The core of a small rail wheel, one of eight under a loaded pallet shuttle. Depths are measured inward from the wheel's outer face.
- Load 2.2 kN; driving torque about 20 N m at peak. Both double while the neighbouring wheel is over a gap in the rail.
- Axle: 30 mm seat from depth 16.5, where the lock nut's thread ends, to a 36 mm shoulder at depth 23. A lock nut, 45 diameter and 7 thick, clamps the core against that shoulder.
- A driving disc, 72 diameter and 6 thick, sits 1.5 below the outer face and is held by six M4 screws on a 58 circle.
- Behind the wheel a bearing housing of 62 diameter starts at depth 25. Its screw heads reach depth 36 and 86 over all.
- A polyurethane tyre, bonded on, brings the wheel to 120 × 40. It wants 4 mm on the tread and 4 on the inner face.
- 1,600 a year

The core must be hollow from both sides: disc and nut in front, bearing housing behind. All of that is round, so it is turned from C45 bar; only the six threads are drilled.

Taking the tyre off 120 × 40 leaves a core of 112 × 36. In front, a 72.4 mm pocket 7.5 deep seats the disc, and a 47 mm recess down to depth 15 takes the nut. The hub between nut and shoulder is 8 mm long. The axle's thread takes 1.5 of that and the chamfer 0.5, so the doubled load of 4.4 kN on 30 × 6 mm is about 24 MPa.

Behind the hub a 96 mm cup lets the bearings reach into the wheel, which shortens the overhang. It clears the screw heads by 5 mm all round and leaves an 8 mm rim under the tyre. The web round the hub is 15.5 mm thick, so M4 threads 10 deep stay blind, and no screw reaches the bearing side.

The part in build123d (millimetres):

```python
"""Lane wheel."""

import math
from collections import namedtuple
from build123d import *

LANE_CORE_D = 112
LANE_DISC_D = 72
LANE_PCD = 58
LANE_CUP_D = 96
WHEEL_W = 40
TYRE_CHEEK = 4  # over the whole inner face of the rim
CORE_W = WHEEL_W - TYRE_CHEEK
DISC_SUNK = 1.5
DISC_T = 6
DISC_SEAT = DISC_SUNK + DISC_T
HUB_FROM, HUB_TO, HUB_BORE, NUT_ROOM = 15, 23, 30, 47
THREAD_PITCH = {3: 0.5, 4: 0.7, 5: 0.8, 6: 1, 8: 1.25, 10: 1.5, 14: 2}
CLEARANCE = {3: 3.4, 4: 4.5, 5: 5.5, 6: 6.6, 8: 9, 10: 11}
LEAD_IN = 0.5
DOWN = (0, 0, -1)
CUT = Mode.SUBTRACT


def polar(radius, angle):
    return Vector(radius * math.cos(math.radians(angle)), radius * math.sin(math.radians(angle)))


def circle_of(pcd, count, start=0, centre=(0, 0)):
    return [tuple(Vector(centre) + polar(pcd / 2, start + k * 360 / count))[:2] for k in range(count)]


def half_section(points):
    """The closed outline (radius, z) of a round piece."""
    with BuildSketch(Plane.XZ) as section:
        with BuildLine():
            Polyline(*points, close=True)
        make_face()
    return section.sketch


Holes = namedtuple("Holes", "kind d points depth way", defaults=[DOWN])


def drill_depth(holes):
    """A blind thread is drilled three pitches deeper."""
    return holes.depth + 3 * THREAD_PITCH[holes.d]


def hole_shapes(*sets):
    shapes = []
    for holes in sets:
        r, deep = holes.d / 2, holes.depth
        wall = [(r, 0), (r, -deep)]
        if holes.kind == "blind tap":
            core = r - THREAD_PITCH[holes.d] / 2
            wall += [(core, -deep), (core, -drill_depth(holes))]
        elif holes.kind == "sunk":
            head, r = 1.12 * holes.d, CLEARANCE[holes.d] / 2
            wall = [(head, 0), (r, r - head), (r, -deep)]
        elif holes.kind == "bore":
            wall = [(r + LEAD_IN, 0), (r, -LEAD_IN), (r, -deep)]
        with BuildPart(mode=Mode.PRIVATE) as shape:
            revolve(half_section([(0, 0), *wall, (0, wall[-1][1])]), Axis.Z)
        shapes += [Plane(point, z_dir=-Vector(holes.way)) * shape.part for point in holes.points]
    return shapes


def wheel_core_profile(outside, disc, cup):
    r, pocket, bore, c = outside / 2, disc / 2 + 0.2, HUB_BORE / 2, LEAD_IN
    return [(r, 0), (pocket, 0), (pocket, -DISC_SEAT), (NUT_ROOM / 2, -DISC_SEAT), (NUT_ROOM / 2, -HUB_FROM), (bore, -HUB_FROM),
            (bore, c - HUB_TO), (bore + c, -HUB_TO), (cup / 2, -HUB_TO), (cup / 2, c - CORE_W), (cup / 2 + c, -CORE_W),
            (r - 1, -CORE_W), (r, 1 - CORE_W)]


def wheel_core_holes(pcd):
    return [Holes("blind tap", 4, [(x, y, -DISC_SEAT) for x, y in circle_of(pcd, 6)], 10)]


LANE_CORE = wheel_core_profile(LANE_CORE_D, LANE_DISC_D, LANE_CUP_D)
profile = LANE_CORE
pcd = LANE_PCD

with BuildPart() as core:
    revolve(half_section(profile), Axis.Z)
    add(hole_shapes(*wheel_core_holes(pcd)), mode=CUT)

result = core.part
```
